- Large wheel of the only reduction between an electric motor and a helicopter rotor.
- Meshes with a hardened steel pinion: module 1, 17 teeth, 20° pressure angle, 20 wide. The axes are 64.5 apart.
- The rotor turns at 1,550 rpm. Torque on this wheel is 10 Nm in hover, 16 Nm rated and 22 Nm for short peaks.
- It sits on a metal hub with a Ø25.95 spigot and a Ø64 flange, which has four M4 threads on a radius of 21.
- The drive is open inside the body, beside electronics: no oil or grease. 0 to 35 °C outside.
- Low mass matters. Two a year, plus spares.

The centre distance settles the tooth count: 2 × 64.5 − 17 = 112. With no lubricant allowed, I pair the steel pinion with acetal, which runs dry.

The face is 18 mm wide, so the pinion overlaps it by 1 mm on each side. In hover the tooth force is 10 / 0.056 = 179 N. With a form factor of 0.45 that gives 179 / (18 × 0.45) = 22 MPa. Peaks reach 48 MPa, which acetal stands only briefly, so tooth life has to be tested. The teeth are thinned by 0.1 mm for backlash.

A 100 mm recess leaves a rim almost 5 mm thick under the teeth and a 5 mm web. Six 22 mm holes lighten the web. The blank is milled from plate and then hobbed, which needs no mould for so few wheels.

CAD program (CadQuery, mm):

```python
"""Main gear."""

import math
import cadquery as cq

CLEAR = {2: 2.4, 2.5: 2.9, 3: 3.4, 4: 4.5, 5: 5.5, 6: 6.4}
GEAR_MODULE = 1
GEAR_TEETH = 112
BACKLASH = 0.1
GEAR_FACE = 18
GEAR_WEB = 5
GEAR_RECESS = 100
GEAR_PILOT = 26
GEAR_BOLT = 21
GEAR_LIGHTS = (6, 22, 37.5)
SIDES = (1, -1)  # the two flanks of a tooth


def polar(r, angle):
    return r * math.cos(math.radians(angle)), r * math.sin(math.radians(angle))


def spur(teeth):
    """Involute teeth of the main stage, one of them on +x."""
    r, lean = GEAR_MODULE * teeth / 2, math.radians(20)
    base, root, tip = r * math.cos(lean), r - 1.25 * GEAR_MODULE, r + GEAR_MODULE

    def half(at):
        turn = math.acos(min(base / at, 1))
        return math.degrees((math.pi * GEAR_MODULE / 2 - BACKLASH) / (2 * r) + math.tan(lean) - lean - math.tan(turn) + turn)

    flanks = [
        [cq.Vector(*polar(at, 360 * k / teeth - side * half(at))) for at in (root, (root + tip) / 2, tip)]
        for k in range(teeth)
        for side in SIDES
    ]
    edges = []
    for a, b, following in zip(flanks[::2], flanks[1::2], [*flanks[2::2], flanks[0]]):
        edges += [
            cq.Edge.makeThreePointArc(*a),
            cq.Edge.makeLine(a[-1], b[-1]),
            cq.Edge.makeThreePointArc(*reversed(b)),
            cq.Edge.makeLine(b[0], following[0]),
        ]
    return cq.Wire.assembleEdges(edges)


rim = spur(GEAR_TEETH)

count, light, radius = GEAR_LIGHTS
wheel = (
    cq.Workplane("XY")
    .add(rim)
    .toPending()
    .extrude(GEAR_FACE)
    .faces(">Z")
    .workplane(origin=(0, 0, 0))
    .circle(GEAR_RECESS / 2)
    .cutBlind(GEAR_WEB - GEAR_FACE)
    .pushPoints([(0, 0)])
    .hole(GEAR_PILOT)
    .polarArray(GEAR_BOLT, 45, 360, 4)
    .hole(CLEAR[4])
    .polarArray(radius, 0, 360, count)
    .hole(light)
)

result = wheel
```
